- Rear cap of a servo motor, over an optical encoder. Measure from its front joint face, z forward, y up. A guard leaves 42 mm behind that face.
- It fits a rim 52.9 mm across and 4.5 mm long, which carries an O-ring of 1.5 mm cord on a 50.6 mm root.
- Four M3 screws at (±15.9, ±25.4) run forward into threads that start at z +5.
- The encoder is 47 mm across and reaches z −19. Fifteen thin cores run down to it from above.
- On top sits a cable cap 28 mm wide, from z −2 to −24, on a flat gasket. It needs a 10 mm cable hole at z −16.5 and two M2.5 screws at x ±9.8, z −15, entering 3.2 mm.
- A 60 N cable pull arrives through that cap. Spray to IP43.
- Outline: 60 mm square with 10 mm corner notches.
- Yearly need 20,000, from tools without slides.

A square outside with a round room inside puts the metal where the screws are. Under the cable cap the top wall is about 6 mm thick at the two M2.5 screws. Their holes can stay blind, with 3.9 mm of thread, and let no water in.

I cast the cover in A380 with its opening forward, so the die opens straight. The cable hole would need a slide, so it is drilled afterwards, as are the screw holes. The front face and the first 5 mm of the bore are turned, to 53 mm, for the O-ring. A lead-in at the mouth keeps the ring from being cut.

The cover is 27.5 mm deep with a 2 mm floor. The cable cap decides that depth, since its whole length, back to z −24, must lie on this piece. The encoder has 25.5 mm inside and needs 19. The cover stays well within the 42 mm to the guard. The M3 heads lie in pockets 3.5 mm deep, so the rear face stays flat.

CAD program (CadQuery, mm):

```python
"""Cover."""

import math
import cadquery as cq

SIDE = 60
LOBE = 40  # width of each flat between two corner notches
LOBE_R = 2
NOTCH_R = 3.5
HOUSING_L, BRACKET_L, PLATE_T, COVER_L = 48.5, 14.5, 5, 27.5
BRACKET_AT = -HOUSING_L
PLATE_AT = BRACKET_AT - BRACKET_L
COVER_AT = PLATE_AT - PLATE_T
DRAFT = 0.5
LEAN = math.tan(math.radians(DRAFT))
STOCK = 0.5  # on the cast faces that are machined
LEAD_IN = 0.4
SCREW_PCD, SCREW_SKEW = 60, 32
M3_CLEAR, M3_POCKET = 3.4, 6  # ISO 273 medium, DIN 74-2 form K
COVER_SINK = 3.5
QUADRANTS = ((1, 1), (-1, 1), (-1, -1), (1, -1))
COVER_SPOTS = [(t * SCREW_PCD / 2 * math.sin(math.radians(SCREW_SKEW)), s * SCREW_PCD / 2 * math.cos(math.radians(SCREW_SKEW))) for s, t in QUADRANTS]
COVER_BORE = 53
RIM_L = 4.5
COVER_FLOOR, COVER_EDGE_R = 2, 1.5
CAP_THREAD, CAP_DRILL = 3.9, 4.6  # blind, so that no hole passes the gaskets
FEEDBACK_CAP_AT, FEEDBACK_SCREW_Y, FEEDBACK_HOLE_AT, FEEDBACK_HOLE_D = -83, 9.8, -84.5, 10


def turned(*points):
    """The solid of revolution about z of an outline of (r, z)."""
    return cq.Workplane("XZ").polyline(points).close().revolve(360, (0, 0, 0), (0, 1, 0))


def bored(d, depth):
    """A hole from z = 0 downward."""
    return turned((0, 0), (d / 2, 0), (d / 2, -depth), (0, -depth))


def tapped(d, pitch, thread, drilled):
    """A blind tapped hole from z = 0 downward."""
    r = (d - pitch) / 2
    return turned((0, 0), (d / 2, 0), (d / 2, -thread), (r, -thread), (r, -drilled), (0, -drilled - r * math.tan(math.radians(20))))


def body_section(inset):
    """The square with its four corner notches."""
    a, b = SIDE / 2 - inset, LOBE / 2 - inset
    points = [(a, -b), (a, b), (b, b), (b, a), (-b, a), (-b, b), (-a, b), (-a, -b), (-b, -b), (-b, -a), (b, -a), (b, -b)]
    notches = cq.selectors.BoxSelector((-b - 1, -b - 1, -1), (b + 1, b + 1, 1))
    return (
        cq.Sketch()
        .polygon(points + points[:1])
        .vertices(notches)
        .fillet(NOTCH_R + inset)
        .reset()
        .vertices(">X or <X or >Y or <Y")
        .fillet(LOBE_R - inset)
        .reset()
    )


def body_length(front, rear, inset):
    """A drafted length of the body, narrowing toward the rear; inset is taken at z = 0."""
    return (
        cq.Workplane("XY", origin=(0, 0, front))
        .placeSketch(body_section(inset - front * LEAN))
        .extrude(rear - front, taper=DRAFT)
    )


def on_top(z, inset, y=0):
    """A place on the drafted top flat of a length of the body, with z pointing out of it."""
    return cq.Location((y, SIDE / 2 - inset + z * LEAN, z), (-90 - DRAFT, 0, 0))


COVER_CAP_HOLES = [on_top(FEEDBACK_CAP_AT - COVER_AT, 0, s * FEEDBACK_SCREW_Y) for s in (1, -1)]
COVER_CABLE_HOLE = on_top(FEEDBACK_HOLE_AT - COVER_AT, 0)


def cover_casting():
    floor = COVER_FLOOR - COVER_L
    return (
        body_length(STOCK, -COVER_L, 0)
        .faces("<Z")
        .edges()
        .fillet(COVER_EDGE_R)
        .cut(turned((0, 1), (26.2, 1), (25.4, floor + 1.5), (23.9, floor), (0, floor)))
    )


bore, c = COVER_BORE / 2, 2 * LEAD_IN
cover = (
    cover_casting()
    .cut(turned((0, 2), (40, 2), (40, 0), (bore + LEAD_IN, 0), (bore, -c), (bore, -RIM_L - STOCK), (0, -RIM_L - STOCK)))
    .faces("<Z")
    .workplane(origin=(0, 0, 0))
    .pushPoints(COVER_SPOTS)
    .cboreHole(M3_CLEAR, M3_POCKET, COVER_SINK)
)
for place in COVER_CAP_HOLES:
    cover = cover.cut(cq.Workplane(obj=tapped(2.5, 0.45, CAP_THREAD, CAP_DRILL).val().moved(place)))
cover = cover.cut(cq.Workplane(obj=bored(FEEDBACK_HOLE_D, 6).val().moved(COVER_CABLE_HOLE)))

result = cover
```
